This ring lines the round opening in a bonded sandwich platform and carries the specimen insert.

Take the platform's underside as zero. The bottom skin is 3 mm thick and has a 108.4 mm hole. The top skin's underside is at 27 mm, with a 110.3 mm hole on the same axis. The insert is a loose disc, 110 mm across and 3 mm thick. It must lie flush in the top skin's hole, resting on your part. A condenser 90 mm across comes up from below and needs at least 4 mm of room all round.

The honeycomb between the skins can be cut back to 125 mm. Saline spilt on the insert must not reach it. The load is a specimen chamber and a resting hand, say 50 N. Quantity: 150 a year, one per platform.

Everything here is round about one axis, so the ring is turned, from aluminium, and anodised against saline.

It fills the 24 mm between the skins, so its top face lies at 27 mm and the 3 mm insert comes flush. The bore is 102 mm, which leaves 6 mm round the condenser and a 4 mm ledge under the insert.

The outside is 118 mm. At the top, that leaves a ring 3.85 mm wide outside the skin's hole for adhesive. At the bottom, a 108 mm spigot enters the lower skin with 0.2 mm all round for adhesive and centres the ring, while a 5 mm shoulder bears on the skin. A 0.3 mm chamfer leads the spigot in.

The two bonded faces and the closed wall keep liquid out of the core. The 50 N load is trivial for an 8 mm wall.

The model, in FreeCAD:

```python
"""Aperture liner."""

import FreeCAD as App
import Part
from FreeCAD import Vector

LEAD_IN = 0.3  # chamfer at the spigot's end
SKIN_T, CORE_T = 3, 24
LINER_D, LINER_BORE, LINER_SPIGOT = 118, 102, 108


def section(profile):
    """Half section of a turned piece, from (diameter, z) corners."""
    points = [Vector(d / 2, 0, z) for d, z in profile]
    return Part.Face(Part.makePolygon(points + points[:1]))


def sleeve_profile(d, spigot):
    return [(spigot - 2 * LEAD_IN, 0), (spigot, LEAD_IN), (spigot, SKIN_T), (d, SKIN_T), (d, SKIN_T + CORE_T)]


half = section([*sleeve_profile(LINER_D, LINER_SPIGOT), (LINER_BORE, SKIN_T + CORE_T), (LINER_BORE, 0)])
result = half.revolve(Vector(0, 0, 0), Vector(0, 0, 1), 360)

Part.show(result)
```
